- Closes the air valve of a paint spray gun. The trigger pushes the stem back and lifts the cone off its seat.
- Datum: the seat, a metal edge 7.2 mm across, where a 7.2 mm bore (running forward 17 mm) opens into an 11 mm room behind.
- Stem: 2.5 mm ground steel through the middle, with a groove 2 mm in diameter from 1 to 3 mm behind the datum. Its travel is 8.5 mm.
- Spring behind: 7 mm outside, 5.4 mm inside, front end 3.5 mm behind the datum; 11 N shut, 21 N open.
- Air at 3.5 bar pushes the cone shut. Open, it passes about 230 l/min to outlets of 7.4 mm².
- It must return square to its seat every time.
- Compressed air with traces of oil and water; 50,000 a year.

A slightly soft cone on a metal edge seals without a separate washer. I mould it in acetal straight onto the stem, where the groove keys it. Opening against 11 N of spring and 14 N of air loads the groove's 1.8 mm² step at about 14 MPa, which acetal carries.

The sealing face is a 90 degree cone from 4.6 to 9.2 mm across, so the seat's edge meets it in a line near the middle. The mould parts at the back face, away from that line.

The stem alone would let the cone tilt, so four fins guide it in the bore. They measure 6.9 mm across, 0.15 mm a side inside 7.2 mm, and narrow slightly forward for draft. They reach 10 mm ahead, so 1.5 mm still sits in the bore at 8.5 mm of lift. Between them about 19 mm² stays open, two and a half times the outlets.

Behind, a spigot tapering from 4.9 to 4.7 mm centres the spring.

CAD program (FreeCAD, mm):

```python
"""Valve cone. Moulded round the stem; four fins guide it in the seat's bore."""

import math

import FreeCAD as App
import Part
from FreeCAD import Vector

PLAY = 0.1
VALVE_BOSS = 80.5
SEAT_D = 7.2
SEAT_X = 58
STEM_D, STEM_X, VALVE_STROKE = 2.5, 8.7, 8.5


def turned(profile):
    """A solid about z inside a profile of (diameter, z)."""
    points = [(0, profile[0][1])] + [(d / 2, z) for d, z in profile] + [(0, profile[-1][1])]
    wire = Part.makePolygon([Vector(r, 0, z) for r, z in points + points[:1]])
    return Part.Face(wire).revolve(Vector(0, 0, 0), Vector(0, 0, 1), 360)


def rod(d, start, end, edge=0.3):
    """Profile of a chamfered cylinder."""
    return [(d - 2 * edge, start), (d, start + edge), (d, end - edge), (d - 2 * edge, end)]


def groove(d, root, start, end):
    return [(d, start), (root, start), (root, end), (d, end)]


CONE_BACK = 3.5
CONE_NOSE = -10.5
PLUG_POCKET = 9.5
STEM_LENGTH = VALVE_BOSS + PLUG_POCKET - VALVE_STROKE - STEM_X  # its tail meets the plug
STEM_ROD, STEM_GROOVE = rod(STEM_D, 0, STEM_LENGTH, 0.6), (2, SEAT_X - STEM_X + 1, SEAT_X - STEM_X + 3)  # the groove keys the cone
STEM = STEM_ROD[:2] + groove(STEM_D, *STEM_GROOVE) + STEM_ROD[2:]
CONE = [(4.2, CONE_NOSE), (4.6, (4.6 - SEAT_D) / 2), (SEAT_D + 2, 1), (SEAT_D + 2.1, CONE_BACK), (4.9, CONE_BACK), (4.7, CONE_BACK + 3)]


def make_valve_stem():
    return turned(STEM)


def make_fins(width, depth, bottom, top, taper):
    """A block about z that narrows downwards by taper degrees a side."""
    x, y = width / 2, depth / 2
    inset = (top - bottom) * math.tan(math.radians(taper))
    # a wedge grows along y, so it is stood up afterwards
    fins = Part.makeWedge(
        inset - x, bottom, inset - y, -y, -x,
        x - inset, top, y - inset, y, x,
    )
    fins.rotate(Vector(0, 0, 0), Vector(1, 0, 0), 90)
    return fins


cone = turned(CONE)
for width, depth in [(SEAT_D - 3 * PLAY, 1.2), (1.2, SEAT_D - 3 * PLAY)]:
    fins = make_fins(width, depth, CONE_NOSE + 0.5, CONE[1][1] + 1.2, 0.5)
    cone = cone.fuse(fins)
cone = cone.cut(make_valve_stem().translated(Vector(0, 0, STEM_X - SEAT_X)))

result = cone.removeSplitter()
Part.show(result)
```
